A wooden toy truck, built by children, rolls on wheels that should look like chunky off-road tyres.
- Axle: 2 mm steel with a straight knurl 5 mm long at each end, turning in the truck's body, its centre 15.5 mm above the table. A wheel sits on each end and turns with it.
- The axle's end stands 11 mm outside the body's widest edge. Wheel and axle may slide sideways, but leave at least 3 mm of play.
- Outward, the wheel may reach 15 mm beyond the axle's end.
- It goes on by hand, without glue or tools, and stays on.
- One wheel may carry 20 N when a child leans on the truck.
- It travels loose in a posted box.
- Four per truck, 80,000 a year.

At 80,000 a year a mould pays, and polypropylene survives the post and being pressed onto steel.

The wheel is 31 mm across, as the axle's height demands, and 14.5 mm wide. Made solid it would sink and cool slowly, so it is a cup, open toward the body. The rim is about 1.5 mm thick, and five ribs tie it to a long hub.

The hub takes 6 mm of axle, then narrows to a step that stops it. That leaves 5 mm of play to the body. Three crush ribs stand in to a 1.92 mm bore and take up the tolerance, so a hand can push it home.

The tread has 15 blocks a row, staggered. From the parting plane at its crown it falls away both ways by 0.025 mm per millimetre, so the mould opens without slides. Shallow recesses in the face leave two rings and a star.

CAD program (build123d, mm):

```python
"""Wheel. A cup, open toward the body. The tread steps down both ways from the parting plane, so it draws without slides.

z runs outward along the axle from the parting plane; the axle's end stops at z = 1.2."""

from build123d import *

WHEEL_R = 15.5
LANDS = 3
LAND_W = 0.4
FLUTE_D = 2.2
RIM_Z, FACE_Z, WEB_Z = -4.8, 9.7, 7.5
RIM_BORE = 27.4
BLOCKS, BARS, SPOKES, TREAD = 15, 60, 5, 0.35
TREAD_DRAFT, LEAN, LEAD_IN = 0.025, 0.1, 0.35
BAR = (0, 0.8), (3, 0.7)
TONGUE = (0, 2.6), (4.7, 1.3)
NOTCH = (3, 1.6), (FACE_Z, 2)
POCKET = (6, 1.2), (FACE_Z, 2.4)
INNER_TONGUE = (0, 2), (-1.5, 1.2)
INNER_GROOVE = (0, 1.4), (RIM_Z, 1.7)
INNER_POCKET = (-3.1, 1.2), (RIM_Z, 2)
SHOULDER_Z, SIDEWALL_R, RECESS = 8.7, 13, 0.9
RING_R, STAR_R, CAP_R = (10.2, 11.2), (4.3, 8.2), 2.5
STAR_GAP_R, STAR_GAP = (4.8, 7.7), 3
HUB_D, HUB_GRIP, HUB_CORE = 4.8, 6, 1.2
RIB_T, RIB_BACK, HAUNCH = 0.8, 3, (1.6, 3.6)
PRESS_BORE = 1.92                                      # over three crush ribs: about 75 N push it on the axle
AHEAD = (Align.MIN, Align.CENTER)


def corners(sketch, *places):
    return [sketch.vertices().sort_by_distance((*place, 0))[0] for place in places]


def flutes(bore):
    """The section of a hub's hole in the open sketch: three crush ribs stand in to the bore."""
    Circle(FLUTE_D / 2)
    with PolarLocations(0, LANDS):
        Rectangle(FLUTE_D, LAND_W, align=AHEAD, mode=Mode.SUBTRACT)
    Circle(bore / 2)


def wedge(levels, floors, tops):
    """A tapered block about the wheel's axis: at each of its two ends a (z, width), an inner and an outer radius."""
    with BuildPart() as block:
        for (z, width), inner, outer in zip(levels, floors, tops):
            with BuildSketch(Plane.XY.offset(z)), Locations((inner, 0)):
                Rectangle(outer - inner, width, align=AHEAD)
        loft()
    return block.part


def lug(levels):
    """A raised bar of the tread, which falls away from the parting plane."""
    fall = abs(levels[1][0]) * TREAD_DRAFT
    return wedge(levels, [WHEEL_R - 2 * TREAD] * 2, [WHEEL_R, WHEEL_R - fall])


def groove(levels, end=None):
    """A recess in the tread, which deepens toward its open end."""
    first, last = (WHEEL_R - 2 * TREAD - abs(z) * TREAD_DRAFT for z, _ in levels)
    return wedge(levels, [first, end or last], [WHEEL_R + 1] * 2)


r, low, rim, hub, bore = WHEEL_R - TREAD, FACE_Z - RECESS, RIM_BORE / 2, HUB_D / 2, PRESS_BORE / 2
seat = RIM_Z + HUB_GRIP
shoulder = (r - SHOULDER_Z * TREAD_DRAFT, SHOULDER_Z - 0.5)
recesses = [(RING_R[0], STAR_R[1]), (STAR_R[0], CAP_R)]
face = [p for outer, inner in recesses for p in ((outer + LEAN, FACE_Z), (outer, low), (inner + LEAN, low), (inner, FACE_Z))]
haunch = [(rim - HAUNCH[0], WEB_Z), (rim - 2 * LEAN, WEB_Z - HAUNCH[1])]
rib = wedge([(WEB_Z + 0.5, RIB_T + 2 * LEAN), (RIM_Z + RIB_BACK, RIB_T)], [hub - 0.4] * 2, [rim + LEAN, rim + 3 * LEAN])
bar, tongue, inner_tongue = lug(BAR), lug(TONGUE), lug(INNER_TONGUE)
notch, pocket, inner_groove, inner_pocket = groove(NOTCH, SIDEWALL_R - 0.2), groove(POCKET), groove(INNER_GROOVE), groove(INNER_POCKET)
with BuildPart() as part:
    with BuildSketch(Plane.XZ) as section:
        Polygon((rim, RIM_Z), (r + RIM_Z * TREAD_DRAFT, RIM_Z), (r, 0), shoulder, (SIDEWALL_R, SHOULDER_Z),
                (RING_R[1] + LEAN, FACE_Z - 0.5), (RING_R[1], FACE_Z), *face, (0, FACE_Z),
                (0, WEB_Z), (HUB_CORE / 2 - LEAN, WEB_Z), (HUB_CORE / 2, seat), (bore, seat),
                (bore, RIM_Z + LEAD_IN), (bore + LEAD_IN, RIM_Z), (hub - 2 * LEAN, RIM_Z), (hub, WEB_Z), *haunch, align=None)
        fillet(corners(section, shoulder, *haunch), 1.2)
        fillet(corners(section, (hub, WEB_Z)), 0.6)
        fillet(corners(section, *[p for p in face if p[1] == low]), 0.3)
    revolve(axis=Axis.Z)
    with BuildSketch(Plane.XY.offset(RIM_Z)):
        flutes(PRESS_BORE)
    extrude(amount=HUB_GRIP, mode=Mode.SUBTRACT)
    with PolarLocations(0, BLOCKS):
        add([inner_groove, pocket], mode=Mode.SUBTRACT)
        add(tongue)
    with PolarLocations(0, BLOCKS, 180 / BLOCKS):   # the inner row of blocks is staggered
        add([notch, inner_pocket], mode=Mode.SUBTRACT)
        add(inner_tongue)
    with Locations(*[Rot(0, 0, 360 * k / BARS) for k in range(BARS) if k % (BARS // BLOCKS)]):
        add(bar)
    with BuildSketch(Plane.XY.offset(FACE_Z)):      # five recesses leave the star
        with PolarLocations(STAR_GAP_R[0], SPOKES):
            Polygon((0, 0), (STAR_GAP, -STAR_GAP), (STAR_GAP, STAR_GAP), align=None)
        Circle(STAR_GAP_R[1], mode=Mode.INTERSECT)
    extrude(amount=-RECESS, mode=Mode.SUBTRACT)
    with PolarLocations(0, SPOKES, 180 / SPOKES):
        add(rib)

result = part.part
```
